Between a turbo pump and its backing pump, a valve must close by spring when power fails, and air that returns from the backing pump must help to press it shut; design the housing for 400 valves a year. Two KF25 ports meet at right angles, each with its face 50 mm from the crossing of their axes, which is the datum: the turbo's port lies in line with the valve stem, the backing pump's port across it. A 29 mm poppet with an O-ring on a 23.5 mm mean circle closes toward the turbo's port at 14 mm from the datum and lifts 6 mm away from it; on the opposite side, at 24 mm, sits a 40 × 42 mm bonnet with a 31.9 mm spigot, a 32×1.5 mm O-ring and four M3 screws at ±15 and ±16 mm. Inside is vacuum down to 0.03 mbar, and the shut poppet presses with up to 95 N.

Seat, ports and bonnet face all belong to one block of 6061, milled and left bare, so there is no weld or joint between them that could leak. The two KF25 flanges are then turned, each on its own axis.

A 32 mm chamber runs from the bonnet's face to the seat, 14 mm beyond the crossing, and a 20 mm port continues from there to the turbo. The step between them is the seat: a flat ledge 6 mm wide, on which the O-ring's circle lies 1.75 mm outside the port's edge. The backing pump's port opens into the chamber behind the poppet, so returning air pushes the poppet onto this ledge.

The narrowest passage is the ring round the open poppet, π/4 × (32² - 29²) = 144 mm². A wider chamber would pass more gas, but the block is as wide as the bonnet, 40 mm, and its side walls are already down to 4 mm.

The necks are 28 and 25 mm outside and keep the flanges' faces 24 and 29 mm from the block, for their clamps.

The model, in CadQuery:

```python
"""Valve body."""

import math
import cadquery as cq


def corners(dx, dy, x=0, y=0):
    return [(x + i * dx, y + j * dy) for j in (-1, 1) for i in (-1, 1)]


PITCH = {3: 0.5, 4: 0.7, 5: 0.8, 6: 1, 8: 1.25}
KF_D = 40
KF_RIM = 3
KF_BACK = 15
KF_RECESS = 26.2
KF_RECESS_DEPTH = 2.5
VALVE_REACH, VALVE_W, VALVE_H, VALVE_Z = 50, 40, 42, (-26, 24)
VALVE_SEAT = -14
VALVE_BORE = 20
VALVE_ROOM = 32
BONNET_SCREWS = corners(15, 16)


def tapped(part, m, depth, spots):
    """Blind threads, drilled three pitches deeper than they are tapped."""
    drill = round(m - PITCH[m] + 0.01, 1)
    return (
        part.pushPoints(spots).hole(m, depth)
        .pushPoints(spots).hole(drill, depth + 3 * PITCH[m])
    )


def kf_stub(tube_d, bore_d, root, face):
    """A tube that ends in a KF25 flange."""
    back = face - KF_RIM - (KF_D - tube_d) / 2 * math.tan(math.radians(KF_BACK))
    return (
        cq.Workplane("XZ")
        .polyline([
            (bore_d / 2, root),
            (tube_d / 2, root),
            (tube_d / 2, back),
            (KF_D / 2, face - KF_RIM),
            (KF_D / 2, face),
            (KF_RECESS / 2, face),
            (KF_RECESS / 2, face - KF_RECESS_DEPTH),
            (bore_d / 2, face - KF_RECESS_DEPTH),
        ])
        .close()
        .revolve(360, (0, 0), (0, 1))
    )


VALVE_NECKS = (28, 25)

back = kf_stub(VALVE_NECKS[0], VALVE_BORE, -VALVE_Z[0], VALVE_REACH).rotate((0, 0, 0), (1, 0, 0), 180)
down = kf_stub(VALVE_NECKS[1], VALVE_BORE, VALVE_H / 2, VALVE_REACH).rotate((0, 0, 0), (1, 0, 0), 90)

body = (
    cq.Workplane("XY", origin=(0, 0, VALVE_Z[0]))
    .box(VALVE_W, VALVE_H, VALVE_Z[1] - VALVE_Z[0], centered=(True, True, False))
    .edges("|Z").fillet(2)
    .union(back)
    .union(down)
    .cut(cq.Workplane("XY").circle(VALVE_BORE / 2).extrude(-VALVE_REACH))
    .cut(cq.Workplane("XZ").circle(VALVE_BORE / 2).extrude(VALVE_REACH))
    .copyWorkplane(cq.Workplane("XY", origin=(0, 0, VALVE_Z[1])))
    .pushPoints([(0, 0)])
    .hole(VALVE_ROOM, VALVE_Z[1] - VALVE_SEAT)
)

result = tapped(body, 3, 8, BONNET_SCREWS)
```
